Six ultrasonic drivers share one circuit board, which gives off about 17 W. This part cools the board and holds it above a sheet floor.

Datum: the board's centre; x along its length.
- Board: 150 × 100 mm, parts on top only, lying on a 0.5 mm thermal pad. M3 screws at its corners, (±70, ±45), and at (-25, 5.2) and (9, -5.2), between the transistors.
- Floor: screwed from below by M3 at (±70, ±45). Air comes up through slots 72 mm long in y, spread over 102 mm in x, and is drawn off by a blower of 35 m³/h free flow.
- Damp air with traces of disinfectant.
- 1,000 a year.

Air arrives from below and the board needs a flat top, so the fins hang down. One aluminium extrusion gives base, fins and feet together; it is sawn to the board's 150 mm length, tapped and anodised.

The section is 100 mm wide and 28 high. Under a 5 mm base, seven 2.5 mm fins stand between two 10 mm legs. The legs take M3 threads 8 mm deep from above for the board and from below for the floor, on the same axes. The eight channels are 7.8 mm wide. Their spacing puts a channel at 5.2 mm to each side of the middle, so the two inner screws pass through the base without meeting a fin.

The channels offer about 8 × (2 × 23 + 7.8) × 150 = 65,000 mm². At an assumed 20 W/m²K in moving air, 17 W warms the sink by 17 / (20 × 0.065) = 13 K. That is an estimate, to be checked with the blower running.

CAD program (build123d, mm):

```python
"""Heat sink. The origin lies under the board's centre, on the floor where the feet stand; z looks up."""

from build123d import *

UP = (Align.CENTER, Align.CENTER, Align.MIN)
SIDES = (1, -1)
PITCH = {3: 0.5, 4: 0.7, 5: 0.8, 6: 1.0}
RUN_OUT = 2  # pitches of core hole under a blind thread
THREAD_DEPTH = 15
FOG_BOARD, BOARD_EDGE = (150, 100), 5
SINK_H = 28
SINK_BASE = 5
SINK_LEG = 10
FINS = 7
FIN_T = 2.5
SINK_THREAD, FIN_GAP = 8, (FOG_BOARD[1] - 2 * SINK_LEG - FINS * FIN_T) / (FINS + 1)
MIDDLE_SCREWS = [(x, s * (FIN_GAP + FIN_T) / 2) for x, s in zip((-25, 9), SIDES)]  # between the transistors, and between two fins


def corners(size, edge=BOARD_EDGE):
    return [(sx * (size[0] / 2 - edge), sy * (size[1] / 2 - edge)) for sx in SIDES for sy in SIDES]


def turned(profile, arc=360):
    """A solid of revolution about z from (radius, z) points, where a third number rounds that corner; a part of a turn is centred on -y."""
    with BuildPart() as body:
        with BuildSketch(Plane.XZ.rotated((0, 0, -90 - arc / 2)) if arc < 360 else Plane.XZ):
            with BuildLine():
                Polyline(*[p[:2] for p in profile], close=True)
            make_face()
            for r, z, corner in (p for p in profile if len(p) == 3):
                fillet(vertices().sort_by_distance((r, z, 0))[0], corner)
        revolve(axis=Axis.Z, revolution_arc=arc)
    return body.part


def tapped(d, depth=THREAD_DEPTH):
    """A blind tapped hole down from z = 0: thread at its major diameter, core hole and drill point."""
    core, deep = (d - PITCH[d]) / 2, depth + RUN_OUT * PITCH[d]
    return turned([(0, 0), (d / 2 + 0.3, 0), (d / 2, -0.3), (d / 2, -depth), (core, -depth), (core, -deep), (0, -deep - 0.6 * core)])


def sink_section():
    """Across y and z: the fins hang down between two legs."""
    with BuildSketch() as section:
        Rectangle(FOG_BOARD[1], SINK_H, align=UP[1:])
        with GridLocations(FIN_GAP + FIN_T, 0, FINS + 1, 1):
            RectangleRounded(FIN_GAP, 2 * (SINK_H - SINK_BASE), 2, mode=Mode.SUBTRACT)
    return section.sketch


with BuildPart() as sink:
    extrude(Plane.YZ * sink_section(), amount=FOG_BOARD[0] / 2, both=True)
    with Locations(*corners(FOG_BOARD)), Locations((0, 0, SINK_H), Rot(180, 0, 0)):
        add(tapped(3, SINK_THREAD), mode=Mode.SUBTRACT)
    with Locations(*[(x, y, SINK_H) for x, y in MIDDLE_SCREWS]):
        Hole(3 / 2, SINK_BASE + 1)

result = sink.part
```
